Two of these work side by side in a gripper's clamp, passing the push of an air-driven slider to a swinging arm. They sit on two hardened 10 m6 pins, 47 mm apart, which must turn with them, since the pins run in bushes in the slider and the arm. The pair carries 1,950 N in compression when the clamp grips. Each has the space from 7.5 to 13.25 mm off the clamp's middle plane, between the 15 mm wide slider and arm on one side and a roller on the other. The clamp gets wet with emulsion; four a year.

Each link carries half the push, 975 N. It is milled from 42CrMo4 and nickel plated against the wet.

The space is 5.75 mm wide, so the link is 5 mm thick and the rest is running clearance. The eyes have a radius of 9 mm, which leaves 4 mm of steel round each pin. Less a 0.5 mm chamfer, the pin presses on 10 × 4.5 = 45 mm² of each eye, or 22 MPa. Between the eyes the link narrows to 10 mm, where the stress is 975 / 50 = 20 MPa.

The pins must turn with the links, so the holes are reamed 0.03 mm under 10 mm and the pins are pressed in. The 0.5 mm chamfer starts them straight. It is on one face only, so the two links are fitted with their chamfers facing each other. No circlips or screws are needed in this narrow space.

Both eyes are reamed in one set-up. Two links share the same pins, and any difference in pitch would twist them and load one link more than the other.

The part in OpenSCAD (millimetres):

```openscad
// Toggle link. It lies flat, with one eye's axis on the origin; its chamfered face, z = 5, goes toward the clamp's middle plane.

$fn = 96;

PIN = 10;
LINK = 47;
LINK_T = 5;
LINK_EYE = 9;
LINK_WAIST = 10;
TIGHT = -0.03;
eps = 0.01;

// The direction of the line drawn tight from circle p to circle q.
function heading(p, q) =
    atan2(q[1] - p[1], q[0] - p[0])
    - asin((q[2] - p[2]) / norm([q[0] - p[0], q[1] - p[1]]));

// The angle turned from heading a to heading b: left round a wheel, right in a hollow.
function turn(a, b, r) =
    b - a - 360 * (r > 0 ? floor((b - a) / 360) : ceil((b - a) / 360));

// The outline drawn tight round circles [x, y, r], anticlockwise; r is negative in a hollow.
module belt(wheels) {
    n = len(wheels);
    polygon([
        for (i = [0 : n - 1])
            let (
                w = wheels[i],
                a = heading(wheels[(i + n - 1) % n], w),
                b = heading(w, wheels[(i + 1) % n]),
                sweep = turn(a, b, w[2]),
                steps = ceil($fn * abs(sweep) / 360)
            )
            for (k = [0 : steps])
                let (t = a + sweep * k / steps)
                [w[0] + w[2] * sin(t), w[1] - w[2] * cos(t)]
    ]);
}

// A reamed through hole with a lead-in chamfer at the top face, z = depth.
module ream(size, depth, sink, fit = 0) {
    d = size + fit;
    translate([0, 0, -eps])
        cylinder(h = depth + 2 * eps, r = d / 2);
    translate([0, 0, depth - sink])
        cylinder(h = sink + eps, r1 = d / 2, r2 = d / 2 + sink + eps);
}

module link_outline() {
    hollow = 20;
    belt([
        [0, 0, LINK_EYE],
        [LINK / 2, -LINK_WAIST / 2 - hollow, -hollow],
        [LINK, 0, LINK_EYE],
        [LINK / 2, LINK_WAIST / 2 + hollow, -hollow]
    ]);
}

difference() {
    linear_extrude(LINK_T)
        link_outline();
    for (x = [0, LINK])
        translate([x, 0, 0])
            ream(PIN, LINK_T, 0.5, fit = TIGHT);
}
```
